Twelve M12 socket screws hold a robot's lower arm to its shoulder reducer. They stand on a circle of 128 mm, and each is tightened to about 40 kN. Their heads, 18 mm across, would sit on a 20 mm web of cast aluminium with clearance holes of 13.5, and that metal yields at around 200 MPa. The joint is loaded back and forth with up to 3 kN m, so no screw may lose its tension.

Find something to go under the heads. It has to pass an opening of 160 mm and lie in a flat recess of 156 in the web. The screws can spare about 5 mm of length. It's dry in there, behind a cap. We fit 200 a year.

Directly under a head, 40 kN on 111 mm² is 360 MPa, and the aluminium would creep until the screw went slack. A hard steel layer spreads it. With 4.76 mm of thickness and a spread of 45°, the pressure acts on a ring 27.5 mm across, round a chamfered hole of 14.5, or about 430 mm², and falls to 93 MPa.

Single washers could do that too, but twelve loose ones are easily dropped or forgotten in a deep hub. One ring is hard to miss.

I cut it by laser from wear plate of 450 HB. The plate is hard as sold, so nothing has to be heat-treated and flattened afterwards. Outside it is 155 mm, which just drops into the recess; the bore is 98. That leaves 6.75 mm outside each hole and 8.25 inside. The holes are 13.5 mm, like those in the web, with a chamfer of 0.5 mm on both faces. It is blackened.

The chamfers are there for the screws. The fillet under an M12 head may be 13.7 mm across, 0.2 more than a plain hole, and this plate is harder than the screw: a sharp edge could notch the fillet, where a load that goes back and forth may then start a crack. The chamfer opens the hole to 14.5 mm under the head, and both faces have it, so that either may lie up. With plain holes the pressure on the aluminium would be 89 MPa instead of 93, and it bears both.

The model, in build123d:

```python
"""J2 screw ring."""

import math
from typing import NamedTuple
from build123d import *

LEAD_IN = 0.5
THICK_CORD = 2
CORNER_GROOVE, FLAT_GROOVE = 1.4, 0.8  # in cords: a chamfer that squeezes by 18%, a depth that squeezes by 20%
DRILL_POINT = 140
PITCH = {3: 0.5, 4: 0.7, 5: 0.8, 6: 1, 8: 1.25, 10: 1.5, 12: 1.75, 16: 2, 20: 2.5}
CLEARANCE = {3: 3.4, 4: 4.5, 5: 5.5, 6: 6.6, 8: 9, 10: 11, 12: 13.5, 16: 17.5}
COUNTERBORE = {4: 8, 5: 10, 6: 11, 8: 15, 10: 18, 12: 20, 16: 28}
X, Y, Z = Vector(1, 0, 0), Vector(0, 1, 0), Vector(0, 0, 1)
CUT = Mode.SUBTRACT
CENTRE = [(0, 0)]


def xyz(vector):
    return [round(value, 5) + 0 for value in vector]


def facing(origin, normal, x=None):
    """The plane through origin that looks along normal."""
    return Plane(origin, x_dir=x if x is not None else Y if abs(normal.X) > 0.5 else X, z_dir=normal)


def down(z, x=0, y=0):
    return facing((x, y, z), -Z)


def reverse(plane, offset=0):
    return facing(plane.offset(offset).origin, -plane.z_dir, plane.x_dir)


def polar(radius, angle):
    return radius * math.cos(math.radians(angle)), radius * math.sin(math.radians(angle))


def circle(d, count, first=0):
    return [polar(d / 2, first + 360 * k / count) for k in range(count)]


def outline(points):
    """A sketch through corners (x, y), or (x, y, radius) where they are rounded."""
    spots = [Vector(*p[:2]) for p in points]
    turns = []
    for k, p in enumerate(points):
        here, radius = spots[k], p[2] if len(p) > 2 else 0
        back, ahead = (spots[k - 1] - here).normalized(), (spots[(k + 1) % len(spots)] - here).normalized()
        if radius:
            half = math.radians(back.get_angle(ahead)) / 2
            leg, sag = radius / math.tan(half), radius / math.sin(half) - radius
            turns.append((here + back * leg, here + (back + ahead).normalized() * sag, here + ahead * leg))
        else:
            turns.append((here,))
    edges = []
    for turn, following in zip(turns, turns[1:] + turns[:1]):
        if len(turn) == 3:
            edges.append(Edge.make_three_point_arc(*turn))
        if (following[0] - turn[-1]).length > 1e-6:
            edges.append(Edge.make_line(turn[-1], following[0]))
    return Face(Wire(edges))


def oblong(x0, x1, y0, y1, radius=0):
    return outline([(x0, y0, radius), (x1, y0, radius), (x1, y1, radius), (x0, y1, radius)])


def centred(size):
    """A disc of that diameter, or an oblong of (width, height, corner radius)."""
    if isinstance(size, tuple):
        return oblong(-size[0] / 2, size[0] / 2, -size[1] / 2, size[1] / 2, *size[2:])
    return Face(Wire.make_circle(size / 2))


def pad(sketch, start, end, plane=Plane.XY, mode=Mode.ADD, at=CENTRE):
    """Extrudes a sketch from start to end above a plane, at each of the places."""
    extrude([plane * Pos(*p, start) * sketch for p in at], amount=end - start, dir=plane.z_dir, mode=mode)


def chamfered(profile):
    """The (radius, z) corners of a turned profile of (diameter, z) or (diameter, z, chamfer)."""
    spots, result = [Vector(p[0] / 2, p[1]) for p in profile], []
    for k, p in enumerate(profile):
        neighbours = spots[k - 1], spots[(k + 1) % len(spots)]
        result += [spots[k] + (n - spots[k]).normalized() * p[2] for n in neighbours] if len(p) > 2 else [spots[k]]
    return [(p.X, p.Y) for p in result]


def spun(points, plane=Plane.XY, mode=Mode.ADD):
    """Revolves corners of (radius, z) or (radius, z, fillet) about a plane's normal."""
    revolve(plane * Rot(90, 0, 0) * outline(points), Axis(plane.origin, plane.z_dir), mode=mode)


def turned(profile, plane=Plane.XY, mode=Mode.ADD):
    spun(chamfered(profile), plane, mode)


class Holes(NamedTuple):
    """Holes that enter the metal from a plane. With a thread's length, d is the thread's size."""

    plane: Plane
    points: list
    d: float
    depth: float
    thread: float = 0
    sink: tuple = ()  # counterbore: diameter, depth
    ream: bool = False
    fine: float = 0  # pitch, if it isn't the coarse one
    tip: float = DRILL_POINT
    unreamed: float = 1  # what is left as drilled, under the reamer

    @property
    def pitch(self):
        return self.fine or PITCH[self.d]

    @property
    def drill(self):
        return round(self.d - self.pitch + 0.01, 1) if self.thread else round(self.d - 0.2, 1) if self.ream else self.d

    @property
    def point(self):
        return self.tip if self.drill <= 25 else 180

    def cut(self):
        point = self.drill / 2 / math.tan(math.radians(self.point / 2))
        steps = [self.sink] if self.sink else []
        if self.thread or self.ream:
            steps.append((self.d, self.thread or self.depth - self.unreamed))
        profile, level = [(0, 0)], 0
        for d, depth in steps + [(self.drill, self.depth)]:
            profile, level = profile + [(d, level), (d, -depth)], -depth
        with BuildPart() as tool:
            turned(profile + [(0, level - point)])
        with Locations(*[self.plane * Pos(*p) for p in self.points]):
            add(tool.part, mode=CUT)

    def threads(self):
        return [{"male": False, "d": self.d, "pitch": self.pitch, "from": xyz(self.plane.from_local_coords((*p, 0))), "to": xyz(self.plane.from_local_coords((*p, -self.thread)))} for p in self.points]


def tapped(plane, points, size, length, fine=0):
    """Tapped holes, drilled three pitches deeper than the thread."""
    return Holes(plane, points, size, length + 3 * (fine or PITCH[size]), length, fine=fine)


class Pocket(NamedTuple):
    """Metal milled away above a plane, which becomes the floor."""

    plane: Plane
    size: object  # diameter, or (width, height, corner radius)
    height: float
    cored: float = 0  # diameter that is open already
    seat: bool = False  # H7, with a lead-in
    free: bool = False  # a face with nothing standing round it
    lead: float = LEAD_IN

    def cut(self):
        if self.seat and self.lead:
            d, h = self.size, self.height
            turned([(0, 0), (d, 0), (d, h - self.lead), (d + 2 * self.lead, h), (0, h)], self.plane, CUT)
        else:
            pad(centred(self.size), 0, self.height, self.plane, CUT)


def seat(mouth, d, depth, cored=0, cord=0):
    """An H7 bore that goes into the face mouth; with a cord, its chamfer takes an O-ring."""
    return Pocket(mouth.offset(-depth), d, depth, cored, seat=True, lead=CORNER_GROOVE * cord or LEAD_IN)


def ring_recess(face, d):
    """The recess of an O-ring that seals against a flat face."""
    return Pocket(face.offset(-FLAT_GROOVE * THICK_CORD), d, FLAT_GROOVE * THICK_CORD)


def machine(features):
    for feature in features:
        feature.cut()


class Bolts(NamedTuple):
    """A screwed joint. The plane is the joint face, and looks from the tapped piece to the heads."""

    plane: Plane
    points: list
    size: int
    length: float
    grip: float
    standard: str = "ISO4762"

    def taps(self, through=0):
        pitch = PITCH[self.size]
        if through:
            return Holes(self.plane, self.points, self.size, through + 3.5 * pitch + 1, through + 2 * pitch + 0.5)
        return tapped(self.plane, self.points, self.size, self.length - self.grip + 2 * pitch)

    def holes(self, thickness=0):
        """Clearance holes, counterbored if the piece is thicker than the grip."""
        sink = (COUNTERBORE[self.size], thickness - self.grip) if thickness else ()
        return Holes(self.plane.offset(thickness or self.grip), self.points, CLEARANCE[self.size], (thickness or self.grip) + 0.5, sink=sink)

    def within(self, plane):
        """The same joint, for a unit that stands on that plane."""
        return self._replace(plane=Plane(plane * self.plane.location))

    def places(self, *frames):
        return [frame * (self.plane * Pos(*p, self.grip)) for frame in frames for p in self.points]


PLUG_L = 8


def make_plate(sketch, thickness, cuts=()):
    """A flat piece, with what is drilled and milled into it."""
    with BuildPart() as plate:
        pad(sketch, 0, thickness)
        machine(cuts)
    return plate.part


class Reducer(NamedTuple):
    """A two-stage cycloidal reducer with its main bearings and lip seal: output face on z = 0, input side toward +z."""

    name: str
    ratio: float
    rated: float
    grams: int
    output: float
    body: float
    flange: tuple  # diameter, from, to
    length: float
    bore: float
    case_bolt: tuple  # circle, count, size, length
    output_bolt: tuple  # circle, count, size, length, grip

    @property
    def case_bolts(self):
        d, count, size, length = self.case_bolt
        return Bolts(down(self.flange[2]), circle(d, count, 180 / count), size, length, self.flange[2] - self.flange[1])

    @property
    def output_bolts(self):
        d, count, size, length, grip = self.output_bolt
        return Bolts(down(0), circle(d, count), size, length, grip)

    @property
    def o_ring_z(self):
        return self.flange[2] + 8


SCREW_RING_T = 4.76  # a hard ring spreads the load of the output screws over the lower arm's aluminium
HEAD_CHAMFER = 0.5  # clears the fillet under a screw's head, which may be wider than the hole; on both faces, so that either may lie up
J2_REDUCER = Reducer("cycloidal reducer RV-125N, 121 to 1, 1225 N m", 121, 1225, 13900, 160, 186, (222, 14, 28), 68, 42, (204, 16, 8, 30), (128, 12, 12, 45, 20 + SCREW_RING_T))
STOCK = 3  # on cast faces that are machined


def plug_way(face, depth):
    return Holes(face.offset(3), CENTRE, 10, depth + 3, PLUG_L + 6, fine=1, tip=118)


def vent_way(face, wall):
    return plug_way(face, wall + 6)._replace(thread=wall + 7)


REDUCER_SEAT = facing((0, -168, 0), Y)  # output faces of J2 and J3, from the arm's middle plane
ARM_PLANE = facing((0, 0, 0), -Y, Z)  # x along the arm, y to its rear, z out from the robot's middle plane
ARM_PARTING = 208
HUB_FACE, HUB_WEB, HUB_RIM, HUB_RECESS, HUB_WALL = 164, 188, 240, 56, 13  # the wall feeds the rim as it freezes, and is two thirds as thick
CAP_SPIGOT, CAP_RIM, RIM_THROUGH = 3, 7, 18  # the cap's bore and its threads go right through the rim


class Hub(NamedTuple):
    """An end of the lower arm, and the domed cap over its screws."""

    along: float
    radius: float
    reducer: Reducer
    opening: float
    cap: float
    dome: float
    crown: float  # the flat on the dome
    outlet_angle: float  # between two screws

    @property
    def plane(self):
        return Plane(ARM_PLANE * Pos(self.along, 0))

    @property
    def floor(self):
        return reverse(self.plane, -REDUCER_SEAT.origin.Y)

    @property
    def outlet(self):
        """Where the reducer's old grease leaves."""
        return Plane(self.plane * Rot(0, 0, self.outlet_angle) * facing((self.radius - 1.6, 0, HUB_WEB - 10), X).location)

    @property
    def vent(self):
        """A plugged hole that shows whether grease has leaked into the arm."""
        return Plane(self.plane * Rot(0, 0, 75) * facing((self.radius - 0.6, 0, ARM_PARTING + 6), X).location)

    @property
    def cap_bolts(self):
        return Bolts(Plane.XY, circle((self.opening + self.cap) / 2, 4, 45), 5, 12, 4, "ISO7380")

    @property
    def cap_profile(self):
        spigot, inner = self.opening - 0.2, self.opening - 8
        dome = [(self.cap - 6, CAP_RIM), ((self.cap + self.crown) / 2, 0.85 * self.dome), (self.crown, self.dome), (0, self.dome)]
        return [(0, 5), (inner, 5), (inner, -CAP_SPIGOT), (spigot, -CAP_SPIGOT, LEAD_IN), (spigot, 0), (self.cap, 0), (self.cap, 4), *dome]

    @property
    def cuts(self):
        inside, rim = reverse(self.plane, HUB_FACE), self.plane.offset(HUB_RIM)
        return [
            Pocket(inside, 2 * self.radius, STOCK),
            seat(inside, self.reducer.output, -REDUCER_SEAT.origin.Y - HUB_FACE),
            ring_recess(self.floor, HUB_RECESS),
            Holes(self.floor, CENTRE, 12, 14),
            plug_way(self.outlet, self.radius - 5),
            vent_way(self.vent, HUB_WALL),
            Pocket(rim, self.cap + 1, 8, cored=self.opening - 10),
            Pocket(rim.offset(-RIM_THROUGH), self.opening, RIM_THROUGH, cored=self.opening - 10),
            Pocket(self.plane.offset(HUB_WEB), self.opening - 4, STOCK + 2),
            self.reducer.output_bolts.within(Plane(Pos(0, 0, self.along) * REDUCER_SEAT.location))._replace(grip=HUB_WEB + REDUCER_SEAT.origin.Y).holes(),
            self.cap_bolts.within(rim).taps(RIM_THROUGH),
        ]


SHOULDER_HUB = Hub(0, 120, J2_REDUCER, 160, 196, 18, 70, 75)
hub = SHOULDER_HUB

bolts, d = hub.reducer.output_bolts, hub.reducer.output_bolt[0]
holes = bolts._replace(plane=Plane.XY, grip=SCREW_RING_T).holes()
chamfers = [Holes(face.offset(1), bolts.points, holes.d + 2 * HEAD_CHAMFER, 1, tip=90) for face in (Plane.XY.offset(SCREW_RING_T), down(0))]

result = make_plate(centred(hub.opening - 5) - centred(d - 30), SCREW_RING_T, [holes, *chamfers])
```
